One cover, two jobs: it protects the tip of a fibre cleaner, and it guides a loose MPO plug onto that tip. Quantity 200,000 a year.

Tip, from its front face: 9.54 wide with rounded ends and 4.94 thick, with a key 3 wide and 5.64 over it. A block 6.2 thick and 7.8 wide starts at 8.8 and stops the cover; from 14 on, the tip is 7.2 x 9.6. Both rounded ends have a ridge whose rear edge lies at 11.5, with a pocket 0.55 deep behind it. A wiping head stands 1.5 ahead of the tip.

From the other end comes the plug: 9.49 to 9.59 x 4.89 to 4.99, key up to 3.1 wide and 5.69 over it. Its outer sleeve needs a mouth 12.7 x 7.8, 2.5 deep, which a separate lid also closes.

The tip gives way under about 6.5 N, so the cover must go on with less, yet stay on in a pocket. Keep within 17 mm across.

Polypropylene suits a part that snaps on and off hundreds of times, and moulding it with a core from each end gives both openings.

The passage is a standard adapter's: 9.65 x 5.05 at the waist, keyway 3.5 wide and 5.8 over it. It widens by draft towards both ends. The plug passes the waist with 0.06 to spare, and the tip stops 1.35 short of it. A 45 degree funnel behind the sleeve's mouth leads the plug in.

At the tip's end, a skirt only 0.7 thick surrounds the block. Two narrow ribs inside carry beads that snap behind the ridges with 0.1 of bite each. The thin skirt lets them give; I estimate 6 N on and 8 N off, both to be tested, because so small a bite depends on close moulding.

The body is 22.5 long and tapers from 14.4 x 9.4 to 13 x 8.9, leaving about 0.8 round the mouth.

The model, in FreeCAD:

```python
"""Cap. A plug enters at z = 0, and the nozzle, which is the cleaner's tip, from the other end.

block_y, tube_y and latch_pockets are counted from the wiping head's face, 1.5 ahead of the tip's front face.
"""

import math
import FreeCAD as App
import Part
from FreeCAD import Vector

rib_draft = 0.5
play = 0.15
plug_d = 9.54
block_y = 10.3
tube_y = 15.5
latch_pockets = [(2.8, 12), (13, tube_y)]
socket_d, socket_t, socket_l, keyway_w, keyway_h = 9.65, 5.05, 7, 3.5, 0.75
sleeve_d = 12.7
sleeve_t = 7.8
sleeve_l = 2.5
lead_in = 1.2
skirt_t, bead_w, bead_bite, bead_flanks = 0.7, 0.8, 0.1, (20, 8)  # by estimate the cap snaps on with 6 N, just before the tip gives way
cap_front, cap_rear, cap_l, cap_r = (14.4, 9.4), (13, 8.9), 22.5, 1.5


def tan(degrees):
    return math.tan(math.radians(degrees))


def oval(d, w, r=0):
    """The MPO section: a circle with two flats."""
    up = Vector(0, 0, 1)
    x = w / 2 - r
    y = math.sqrt((d / 2 - r) ** 2 - x**2)
    a = math.degrees(math.atan2(y, x))
    edges = []
    for side, turn in ((1, 0), (-1, 180)):
        edges.append(Part.makeLine(Vector(side * w / 2, -side * y, 0), Vector(side * w / 2, side * y, 0)))
        if r:
            edges.append(Part.makeCircle(r, Vector(side * x, side * y, 0), up, turn, turn + a))
        edges.append(Part.makeCircle(d / 2, Vector(0, 0, 0), up, turn + a, turn + 180 - a))
        if r:
            edges.append(Part.makeCircle(r, Vector(-side * x, side * y, 0), up, turn + 180 - a, turn + 180))
    return Part.Wire(edges)


def rectangle(w, h, x=0):
    """A rectangle centred on (x, 0)."""
    corners = [(x - w / 2, -h / 2), (x + w / 2, -h / 2), (x + w / 2, h / 2), (x - w / 2, h / 2)]
    return Part.makePolygon([Vector(px, py, 0) for px, py in corners + corners[:1]])


def loft(*sections):
    """A straight loft through wires, each given with its height."""
    return Part.makeLoft([wire.translated(Vector(0, 0, z)) for z, wire in sections], True, True)


def cap_bore(end):
    """The adapter's opening with its keyway, from the cap's waist out to one end."""
    openings, keyways = [], []
    for z in (socket_l, end):
        lean = 2 * abs(z - socket_l) * tan(rib_draft)
        openings.append((z, oval(socket_d + lean, socket_t + lean)))
        keyways.append((z, rectangle(2 * keyway_h, keyway_w + lean, (socket_t + lean) / 2)))
    return loft(*openings).fuse(loft(*keyways))


cap = loft((0, oval(*cap_front, cap_r)), (cap_l, oval(*cap_rear, cap_r)))
cap = cap.cut(cap_bore(0)).cut(cap_bore(cap_l))
cap = cap.cut(Part.Face(oval(sleeve_d, sleeve_t, cap_r / 2)).extrude(Vector(0, 0, sleeve_l)))

# a funnel leads the plug into the socket
funnel = loft(
    (sleeve_l, oval(socket_d + 2 * lead_in, socket_t + 2 * lead_in)),
    (sleeve_l + lead_in, oval(socket_d, socket_t)),
)
cap = cap.cut(funnel)

# A thin skirt round the nozzle's block carries two ribs, whose beads snap behind the nozzle's ridges
skirt_z, crest = cap_l + block_y - tube_y - play, (plug_d / 2 - bead_bite, cap_l + latch_pockets[1][0] - tube_y + 0.4)
draft = (cap_l - skirt_z) * tan(rib_draft)
pocket = loft(
    (skirt_z, oval(*[size - 2 * (skirt_t + draft) for size in cap_rear], cap_r - skirt_t - draft)),
    (cap_l, oval(*[size - 2 * skirt_t for size in cap_rear], cap_r - skirt_t)),
)
rib = loft(
    (skirt_z, rectangle(bead_w + 0.1, 2 * cap_rear[0])),
    (cap_l, rectangle(bead_w + 0.1 - 2 * draft, 2 * cap_rear[0] - 2 * draft)),
)
cap = cap.cut(pocket.cut(rib))

y, z = crest
bead_h = 0.29
profile = [(y, z), (y + bead_h, z - bead_h / tan(bead_flanks[0])), (y + bead_h, z + bead_h / tan(bead_flanks[1]))]
bead = Part.Face(
    Part.makePolygon([Vector(-bead_w / 2, py, pz) for py, pz in profile + profile[:1]])
).extrude(Vector(bead_w, 0, 0))
result = cap.fuse(bead).fuse(bead.mirror(Vector(0, 0, 0), Vector(0, 1, 0))).removeSplitter()
Part.show(result)
```
